Datum: rear edge x 0, centreline y 0, floor z 0; mm.
- Body of a foot pedal switch, loose or held by 4 mm floor screws; encloses a microswitch.
- Cover: seat 80 × 78 at z 38, centred on x 46; M4 screws at x 12.5 and 79.5, y ±34.8.
- Pedal shaft: 6 mm, across at x 78, z 20. Each side: O-ring 6 × 1.2 behind a flanged bush, 8 across, 3 deep.
- Rear cable gland: PG16, z 19.5, seal seat at x 13.
- Inside, M4 at z 11.5, through the deck, with sealant on the screws: bracket (28.5, −23.5), (47.5, −23.5); earth (22.5, 11.5). Wires must avoid an arm at x 47 to 82, y −11 to 4.
- Spring post: x 129, z 8, M5 screw from below. The return spring, 18 across, stands on the bare deck round it and earths the pedal.
- Pedal stops: x 60, y ±45, z 14; toe, x 171 to 180, z 8.
- Loads: 700 N at the toe, on the pedal at x 129, or at x 141 through the cover.
- Spatter, drips.
- 30,000 yearly.

Compartment, bosses, gland thread and bearings in one piece at this volume call for die casting: aluminium A380, powder coated, with threads, bores and earth contacts masked.

The underside is hollow, with a 2.5 mm deck on 2.2 mm ribs. The load at x 141 puts 700 × 55 = 39 N·m into the deck at the compartment's front wall, so the deck is 4.5 mm thick there. The toe lands over the side rims, which carry it to the floor.

Compartment walls are 2 mm at the rim and thicken downward with draft. Corner posts take the cover screws, and the front pair also bears the shaft. Slides core the gland and shaft bores, leaving at least 0.25 mm a side for the tools, so the seals lie in sound metal. Both shaft bores are reamed in one line.

A slanting rib, up to z 26.5, turns the wires away from the arm. Two pads beside the compartment form the upper stops. Three cored holes take the floor screws.

The part in CadQuery (millimetres):

```python
"""Base."""

import math
import cadquery as cq

WALL = 2.5
RIB = 2.2
DRAFT, CORE_DRAFT = 1.5, 3
DRILL_POINT = 31  # the slope that a drill's point leaves
CLEAR = {3: 3.4, 4: 4.5, 5: 5.5}  # clearance holes for screws
LENGTH, WIDTH, DECK = 193, 97, 8
WAIST_X, TOE_W = 98.5, 80.5  # it tapers from the waist to the toe
HOLLOW = DECK - WALL
REAR_HOLES, REAR_HOLE_D = [(5.5, -42), (5.5, 42)], 6  # the three cored holes take 4 mm floor screws
TOE_HOLE_X, TOE_HOLE_D, HOLE_BOSS_D = 185, 5.5, 10.5
CROSS_RIB_X, POST_X, RIB_PITCH = 64.5, 129, 22.5
SHORT_RIBS = [(96.5, RIB_PITCH / 2), (104.5, 1.5 * RIB_PITCH)]  # where each pair starts
RING_OD, RING_ID = 21, 16  # round the centre screw
APRON_X, APRON_W, APRON_R = (70, 110), 86, 12  # the deck is thicker round the compartment's front, where a foot on the cover bends it
APRON_T, APRON_SLOPE = 2, 30
BOX_X, BOX_L, BOX_W, BOX_R, RIM = 46, 80, 78, 6.5, 38
BOX_DRAFT, BOX_CORE_DRAFT, BOX_WALL = 1, 1.8, 2
CORNER_L, CORNER_W = 15, 8  # corner posts
SCREW_INSET_X, SCREW_INSET_Y, COVER_TAP = 6.5, 4.2, 9  # cover screws
COVER_SCREWS = [(BOX_X + i * (BOX_L / 2 - SCREW_INSET_X), j * (BOX_W / 2 - SCREW_INSET_Y)) for i in (-1, 1) for j in (-1, 1)]
BRACKET_SCREWS, EARTH_SCREW = [(28.5, -23.5), (47.5, -23.5)], (22.5, 11.5)
BOSS_D, BOSS_TOP = 9, DECK + 3.5  # inside, at these three screws
FENCE, FENCE_T, FENCE_TOP = ((27, -10.5), (62, 37.5)), 3.2, 26.5  # a rib that turns the wires away from the arm and the shaft
PIVOT_X = 78
PIVOT_Z = 20
BORE = 6
KEEPER_D, KEEPER_L, KEEPER_FLANGE, KEEPER_T = 8, 4, 12, 1  # pressed-in flanged bushes keep the seals and guide the pedal
KEEPER_Y = BOX_W / 2 + (RIM - PIVOT_Z + KEEPER_FLANGE / 2) * math.tan(math.radians(BOX_DRAFT))
SEAL_ROOM = 1.8
SEAL_LEAD = 0.4
SEAL_Y = KEEPER_Y + KEEPER_T - KEEPER_L - SEAL_ROOM
GLAND_Z, GLAND_BOSS_W, GLAND_FACE = 19.5, 26, 1
GLAND_D = 22.5
GLAND_BORE = 21.2
GLAND_TAP, GLAND_SEAT, GLAND_END, CABLE_WAY = 9, 13, 16.5, 14
EAR_IN = 41
EAR_OUT = 50
EAR_STEP = 1
EAR_Y = (EAR_IN + EAR_OUT) / 2
TAIL_Z = 16
REST_X = 60
REST_Y = EAR_Y - EAR_STEP / 2
REST_TIP = TAIL_Z - 2


def lean(height, angle=DRAFT):
    return height * math.tan(math.radians(angle))


def mirrored(half):
    """A closed outline from its half on the +y side."""
    return [(x, -y) for x, y in half] + half[::-1]


def polygon(points):
    return cq.Face.makeFromWires(cq.Wire.makePolygon([cq.Vector(x, y, 0) for x, y in points], close=True))


def rounded(face, radius):
    """The outline of a face, with the corners that are still sharp rounded."""
    ends = [(e.positionAt(t), e.tangentAt(t)) for e in face.Edges() for t in (0, 1)]

    def is_sharp(v):
        ways = [way for point, way in ends if (point - v.Center()).Length < 1e-4]
        return abs(ways[0].dot(ways[1])) < 0.999

    return face.fillet2D(radius, [v for v in face.Vertices() if is_sharp(v)]).outerWire()


def narrowed(outline, inset, z=0):
    """A smooth outline of lines and arcs, drawn inwards and set at a height."""
    face = cq.Face.makeFromWires(outline)
    up = cq.Vector(0, 0, 1)
    edges = []
    for e in outline.Edges():
        points = [e.positionAt(t) for t in (0, 0.5, 1)]
        normals = [up.cross(e.tangentAt(t)) for t in (0, 0.5, 1)]
        probe = points[1] + normals[1] * 0.01
        way = 1 if face.distance(cq.Vertex.makeVertex(*probe.toTuple())) < 1e-4 else -1
        start, middle, end = [p + n * (way * inset) + up * z for p, n in zip(points, normals)][::way]
        if e.geomType() == "LINE":
            edges.append(cq.Edge.makeLine(start, end))
        else:
            edges.append(cq.Edge.makeThreePointArc(start, middle, end))
    return cq.Wire.assembleEdges(edges)


def drafted(outline, start, end, angle=DRAFT, edge=0):
    """An outline carried up from one height to another, narrowing by its draft, with the far edge rounded."""
    sections = [narrowed(outline, 0, start), narrowed(outline, lean(end - start, angle), end)]
    body = cq.Workplane(obj=cq.Solid.makeLoft(sections, True))
    return body.edges(">Z").fillet(edge) if edge else body


def pin(x, y, d, start, end, angle=CORE_DRAFT):
    """A round boss or cored hole, d across at its start."""
    cone = cq.Solid.makeCone(d / 2, d / 2 - lean(end - start, angle), end - start, cq.Vector(x, y, start), cq.Vector(0, 0, 1))
    return cq.Workplane(obj=cone)


def join(part, tool, radius):
    """The part with the tool added, and the new edges where they meet rounded."""
    old = cq.Compound.makeCompound(part.edges().vals() + tool.edges().vals())
    joined = part.union(tool)
    new = [e for e in joined.edges().vals() if cq.Vertex.makeVertex(*e.positionAt(0.5).toTuple()).distance(old) > 1e-3]
    return joined.newObject(new).fillet(radius)


def plate(x0, x1, width, radius, y=0):
    low, high = y - width / 2, y + width / 2
    return rounded(polygon([(x0, low), (x1, low), (x1, high), (x0, high)]), radius)


def rim(grow):
    return plate(BOX_X - BOX_L / 2 - grow, BOX_X + BOX_L / 2 + grow, BOX_W + 2 * grow, BOX_R + grow)


def mouth():
    """The compartment's opening between its corner posts; the front posts also bear the shaft."""
    opening = (
        cq.Sketch()
        .push([(BOX_X, 0)])
        .rect(BOX_L - 2 * BOX_WALL, BOX_W - 2 * BOX_WALL)
        .push([(BOX_X + i * BOX_L / 2, j * BOX_W / 2) for i in (-1, 1) for j in (-1, 1)])
        .rect(2 * CORNER_L, 2 * CORNER_W, mode="s")
        .reset()
        .clean()
    )
    return rounded(next(iter(opening)), 2.5)


def gland_bore():
    """The gland's bore with its conical seat."""
    r, way, end = GLAND_BORE / 2, CABLE_WAY / 2, GLAND_END + 0.5
    return (
        cq.Workplane("XZ", origin=(0, 0, GLAND_Z))
        .polyline([(0, 0), (0, r), (GLAND_SEAT, r), (GLAND_SEAT + lean(r - way, DRILL_POINT), way), (end, way - 0.1), (end, 0)])
        .close()
        .revolve(360, (0, 0, 0), (1, 0, 0))
    )


def gland_boss():
    """A round-topped boss through the rear wall, drawn down to the deck."""
    bottom, top = DECK - 1, GLAND_Z + GLAND_BOSS_W / 2
    foot = GLAND_BOSS_W / 2 + lean(GLAND_Z - DECK)
    head = foot - lean(top - bottom)
    low = DECK - 2
    slope = lean(RIM - low)
    sides = (
        cq.Workplane("XZ")
        .polyline([(GLAND_FACE, low), (GLAND_END, low), (GLAND_END - slope, RIM), (GLAND_FACE + slope, RIM)])
        .close()
        .extrude(BOX_W / 2, both=True)
    )
    return (
        cq.Workplane("YZ")
        .polyline([(-foot, bottom), (foot, bottom), (head, top), (-head, top)])
        .close()
        .extrude(2 * GLAND_END)
        .edges("|X and >Z")
        .fillet(GLAND_BOSS_W / 2 - 0.3)
        .intersect(sides)
    )


def fence():
    (x0, y0), (x1, y1) = FENCE
    plan = cq.Workplane(origin=((x0 + x1) / 2, (y0 + y1) / 2, 0)).slot2D(
        math.hypot(x1 - x0, y1 - y0) + FENCE_T, FENCE_T, math.degrees(math.atan2(y1 - y0, x1 - x0))
    )
    return drafted(plan.val(), DECK - 1, FENCE_TOP, 2, edge=0.6)


def seal_bore(side):
    """One side's counterbore for O-ring and bush, with its lead-in."""
    r = KEEPER_D / 2
    mouth_y = BOX_W / 2 + lean(RIM - PIVOT_Z, BOX_DRAFT)
    profile = [(0, SEAL_Y - lean(r, DRILL_POINT)), (r, SEAL_Y), (r, mouth_y - SEAL_LEAD), (r + SEAL_LEAD + 1, mouth_y + 1), (0, mouth_y + 1)]
    return (
        cq.Workplane("XY", origin=(PIVOT_X, 0, PIVOT_Z))
        .polyline([(x, side * y) for x, y in profile])
        .close()
        .revolve(360, (0, 0, 0), (0, 1, 0))
    )


def sole(inset=0):
    face = polygon(mirrored([(0, WIDTH / 2), (WAIST_X, WIDTH / 2), (LENGTH, TOE_W / 2)]))
    face = face.fillet2D(150, [v for v in face.Vertices() if abs(v.Center().x - WAIST_X) < 0.01])
    outline = rounded(face, 5.5)
    return narrowed(outline, inset) if inset else outline


def pockets():
    """The outlines of the hollows between the ribs."""
    plan = cq.Sketch().face(sole(WALL)).push([(CROSS_RIB_X, 0), (POST_X, 0)]).rect(RIB, WIDTH, mode="s").reset()
    for start, end, y in [(0, LENGTH, 0), (CROSS_RIB_X, LENGTH, RIB_PITCH), *[(x, POST_X, y) for x, y in SHORT_RIBS]]:
        for side in {-y, y}:
            plan = plan.face(plate(start, end, RIB, 0.5, side), mode="s")
    plan = plan.push([(POST_X, 0)]).circle(RING_OD / 2, mode="s").reset()
    for x, y in REAR_HOLES:
        boss = plate(x - 1.5 * HOLE_BOSS_D, x + HOLE_BOSS_D / 2, 2 * HOLE_BOSS_D, HOLE_BOSS_D / 2, y + y / abs(y) * HOLE_BOSS_D / 2)
        plan = plan.face(boss, mode="s")
    toe_boss = cq.Workplane(origin=(TOE_HOLE_X + HOLE_BOSS_D / 2, 0, 0)).slot2D(2 * HOLE_BOSS_D, HOLE_BOSS_D).val()
    plan = plan.face(toe_boss, mode="s").clean()
    return [rounded(face, 1.15) for face in plan]


def toe_bay():
    """Its ribs and boss stand a little off the floor."""
    start = POST_X + RIB / 2
    plan = (
        cq.Sketch()
        .face(sole(WALL))
        .push([(start / 2, 0)])
        .rect(start, WIDTH, mode="s")
        .push([(POST_X, 0)])
        .circle(RING_OD / 2, mode="s")
        .reset()
        .clean()
    )
    return rounded(next(iter(plan)), 1.15)


def base_casting():
    base = drafted(sole(), 0, DECK, edge=1)
    base = base.union(drafted(plate(*APRON_X, APRON_W, APRON_R), DECK, DECK + APRON_T, 90 - APRON_SLOPE, edge=2))
    apron_foot = cq.selectors.BoxSelector(
        (APRON_X[0] - 1, -APRON_W / 2 - 1, DECK - 0.1), (APRON_X[1] + 1, APRON_W / 2 + 1, DECK + 0.1), boundingbox=True
    )
    base = base.edges(apron_foot).fillet(2)
    base = join(base, drafted(rim(lean(RIM - DECK, BOX_DRAFT)), DECK, RIM, BOX_DRAFT), 1)

    for side in (-1, 1):  # the pedal's set screws land on these
        rest = drafted(plate(-3, 3, 11, 1.5), DECK - 1, REST_TIP, CORE_DRAFT)
        base = base.union(rest.translate((REST_X + 0.5, side * (REST_Y - 3), 0)))

    compartment = drafted(mouth(), 0, RIM - DECK, BOX_CORE_DRAFT, edge=1)
    base = base.cut(compartment.rotate((0, 0, 0), (1, 0, 0), 180).translate((0, 0, RIM)))

    for x, y in (*BRACKET_SCREWS, EARTH_SCREW):
        base = base.union(pin(x, y, BOSS_D, DECK, BOSS_TOP))
    base = (
        base.edges("%CIRCLE")
        .filter(lambda e: abs(e.radius() - BOSS_D / 2) < 0.01 and abs(e.Center().z - DECK) < 0.01)
        .fillet(0.8)
    )
    base = join(base, gland_boss(), 0.6)
    base = join(base, fence(), 0.5)

    for pocket in pockets():
        base = base.cut(drafted(pocket, 0, HOLLOW, CORE_DRAFT + 1, edge=0.6))
    base = base.cut(pin(POST_X, 0, RING_ID, 0, HOLLOW, CORE_DRAFT + 1).edges(">Z").fillet(0.6))
    base = base.cut(drafted(toe_bay(), 0, 0.7, CORE_DRAFT + 1))
    base = base.cut(pin(POST_X, 0, CLEAR[5] + 0.3, HOLLOW, DECK))
    for x, y in REAR_HOLES:
        base = base.cut(pin(x, y, REAR_HOLE_D, 0, DECK))
    return base.cut(pin(TOE_HOLE_X, 0, TOE_HOLE_D, 0, DECK))


result = (
    base_casting()
    .cut(cq.Workplane(origin=(0, 0, RIM)).pushPoints(COVER_SCREWS).circle(2).extrude(-COVER_TAP))
    .cut(cq.Workplane().pushPoints([*BRACKET_SCREWS, EARTH_SCREW]).circle(2).extrude(BOSS_TOP))
    .cut(cq.Workplane("XZ", origin=(PIVOT_X, 0, PIVOT_Z)).circle(BORE / 2).extrude(EAR_OUT, both=True))
    .cut(gland_bore())
    .cut(seal_bore(1))
    .cut(seal_bore(-1))
    .cut(cq.Workplane("YZ", origin=(0, 0, GLAND_Z)).circle(GLAND_D / 2).extrude(GLAND_TAP))
)
```
